Copper coils in a stepper motor, fed from a 310 V link, must be kept off the steel walls of eight winding slots, each 141 mm long with a 2.5 mm plastic web at either end. Seen along the motor's axis, a slot runs from 41 to 54 mm radius; it is 21 mm wide at the inner end, 28.3 mm at 49.9 mm radius and 8.4 mm at the outer end, with 0.8 mm corner radii and a 4 mm mouth toward the bore. A needle lays the wire through that mouth, which a phenolic wedge, 13 mm wide and 1.2 mm thick, then closes from inside the liner; the winding may reach 120 °C, and 12,000 pieces are needed a year.

Apart from the wire's enamel, and the wedge at the mouth, nothing else separates copper from core in the slot, so the liner has to cover the walls and stay put while the needle works past it. Folded film would need a forming tool and tends to spring into the needle's way. I use a polyester profile, shaped to the slot and sawn to length.

The wall is 0.5 mm. The section is an open channel, so it can be pinched, slid in from the end and released against the slot's walls. Made to exactly the slot's size, it would only touch the walls, with no spring to hold it under the needle. So the profile is drawn and made in a wider free shape: each flank, together with its lip, is turned out 6° about the slot's widest corner. That spreads it by 1 mm at each lip, and the opening is 8 mm wide when free and 6 mm in the slot, where the lips lie flat behind the pole tips. Two lips turn in behind the pole tips and leave a 6 mm opening, wider than the 4 mm mouth, so the wire doesn't catch on them. That leaves 1 mm of steel bare on each side of the mouth; the wedge covers it, and overlaps each lip by 3.5 mm.

The length is 146 mm: the core plus both webs. The 2.5 mm beyond each end of the core gives the creepage distance from the copper to the steel's edge.

The part in OpenSCAD (millimetres):

```openscad
// Slot liner. An open polyester channel, drawn in its free shape, which is wider than the slot; the origin is on the motor's axis.

$fn = 96;

sheet_t = 0.5;
sheets = 282;
core_len = sheets * sheet_t;
poles = 8;
pole_angle = 360 / poles;
stem_w = 12;
shoe_back = 41;  // from the axis, along a slot
yoke_in = 54;
slot_floor = 51.5;
slot_fillet = 0.8;
liner_t = 0.5;
liner_lip = 3;
flank_turn = 6;  // free, each flank is turned out by 6 degrees, which puts its lip 1 mm further out
lip_spread = 1;
web_t = 2.5;  // the liners run through it, which gives the creepage distance
liner_len = core_len + 2 * web_t;

// One side of a winding slot that lies along x: behind the shoe, at the stem's root, and at the yoke.
function slot_corners() =
    let (c = cos(pole_angle / 2), s = sin(pole_angle / 2))
    [[shoe_back, (shoe_back * s - stem_w / 2) / c],
     [slot_floor * c + stem_w / 2 * s, slot_floor * s - stem_w / 2 * c],
     [yoke_in, (slot_floor - yoke_in * c) / s]];

function both_sides(points) =
    concat(points, [for (i = [len(points) - 1 : -1 : 0]) [points[i][0], -points[i][1]]]);

function turn_out(p, root) =
    let (c = cos(flank_turn), s = sin(flank_turn), d = p - root)
    root + [d[0] * c + d[1] * s, d[1] * c - d[0] * s];

// One side of the liner's free shape: lip and flank are turned out about the corner at the stem's root.
function free_corners() =
    let (corners = slot_corners(), root = corners[1])
    [turn_out([shoe_back, 0], root), turn_out(corners[0], root), root, corners[2]];

module outline() {
    offset(r = slot_fillet)
        offset(delta = -slot_fillet)
            polygon(both_sides(free_corners()));
}

linear_extrude(height = liner_len, center = true)
    difference() {
        outline();
        offset(delta = -liner_t)
            outline();
        // the opening between the lips
        translate([0, -(liner_lip + lip_spread)])
            square([shoe_back + 1, 2 * (liner_lip + lip_spread)]);
    }
```
